- Job: close the outer side of a rubber-track frame and hold the outer ends of its bogie pins and slide rails.
- Positions in mm from the ground under the track pivot, x rearward, z up.
- Bogie pins, 25: (-307.5, 190) and (142.5, 190). They carry the rollers of a side that weighs up to 1,350 kg.
- Rail bolts, M10: five at z 340 from x -683, 93 apart; four at z 244.5 from x -553, 86 apart.
- Bumper bolts, M8: x -725 and -637, z 214 and 268.
- Cross webs, up to z 395, at x -145, 210 and 495.
- A pivot tube, 70 across, passes outward at (0, 330). Another plate carries it.
- The sprocket turns about (740, 260). Its bolts, on a 236 circle, are reached from outside.
- Roller axle bolts at z 123, x -420, -195, 30, 255 and 480, need a spanner.
- The track tensioner's grease valve faces outward at z 296, moves between x -208 and -158 as the belt is set, and needs a gun and a socket. A screwed cover closes off the area round it.
- Wet soil and stones; 80 a year.

The plate has to hold pins and rails yet leave most of the running gear within reach. It is laser-cut from 8 mm S355, with the bumper and cover threads tapped.

It ends at x 530, just behind the last web, which leaves the sprocket's bolts open. Between the first two webs its top edge dips to z 222, well under the pivot tube, whose underside is at 295.

The bottom edge rises to 165 or more over the four bogie axles and drops again under the pins. At the rear pin that leaves 27 mm of steel below the hole. The fifth axle is reached through a 30 mm hole.

An 82 × 36 window stands in front of the grease valve, so belt tension is set without taking the frame apart. Four M6 threads round it take the cover.

The part in CadQuery (millimetres):

```python
"""Outer cheek."""

import cadquery as cq

AXLE_Z = 260
BELT_IN = 207
ROLLER_D = 140
ROLLER_STEP = 225
FIRST_ROLLER_X = -420
ROLLER_Z = AXLE_Z - BELT_IN + ROLLER_D / 2
ROLLER_XS = [FIRST_ROLLER_X + k * ROLLER_STEP for k in range(5)]
SOCKET_WAY_D = 30
BOGIE_XS, BOGIE_Z = [ROLLER_XS[k] + ROLLER_STEP / 2 for k in (0, 2)], 190
BOGIE_PIN_D = 25
CHEEK_T = 8
FRAME_TOP = 395
OUTER_CHEEK = [(-755, FRAME_TOP), (-190, FRAME_TOP), (-140, 365), (-80, 235), (-40, 222), (110, 222), (215, FRAME_TOP), (520, FRAME_TOP), (530, 100), (445, 100),
               (400, 165), (190, 165), (175, 150), (110, 150), (90, 165), (-220, 175), (-245, 135), (-315, 113), (-380, 168), (-470, 178), (-530, 178), (-565, 110), (-730, 110), (-775, 190)]
TOP_RAIL_XS, TOP_RAIL_Z = [-683 + 93 * k for k in range(5)], 340
LOW_RAIL_XS, LOW_RAIL_Z = [-553 + 86 * k for k in range(4)], 244.5
TENSION_COVER_SCREWS = [(-266, 290), (-126, 282), (-266, 350), (-176, 354)]
VALVE_WAY = [(-226, 278), (-144, 278), (-144, 314), (-226, 314)]  # a grease gun and a socket reach the cylinder's valve straight through it
BUMPER_BOLTS = [(x, z) for x in (-725, -637) for z in (214, 268)]
CLEAR = {3: 3.4, 4: 4.5, 5: 5.5, 6: 6.6, 8: 9, 10: 11, 12: 13.5, 16: 17.5, 20: 22}  # clearance holes; a hole at a thread's own size is tapped


def holes(sketch, points, d):
    """Round holes in the sketch."""
    return sketch.push(points).circle(d / 2, mode="s").reset()


def outline(points, r):
    """A polygon with rounded corners."""
    return cq.Sketch().polygon([*points, points[0]]).vertices().fillet(r).reset()


def cheek_holes(sketch):
    holes(sketch, [(x, TOP_RAIL_Z) for x in TOP_RAIL_XS] + [(x, LOW_RAIL_Z) for x in LOW_RAIL_XS], CLEAR[10])
    holes(sketch, [(x, BOGIE_Z) for x in BOGIE_XS], BOGIE_PIN_D + 0.2)
    holes(sketch, [(ROLLER_XS[4], ROLLER_Z)], SOCKET_WAY_D)
    holes(sketch, BUMPER_BOLTS, 8)


profile = outline(OUTER_CHEEK, 8)
cheek_holes(profile)
profile.face(outline(VALVE_WAY, 5), mode="s")
holes(profile, TENSION_COVER_SCREWS, 6)

cheek = cq.Workplane("XZ", origin=(0, CHEEK_T / 2, 0)).placeSketch(profile).extrude(CHEEK_T)

result = cheek
```
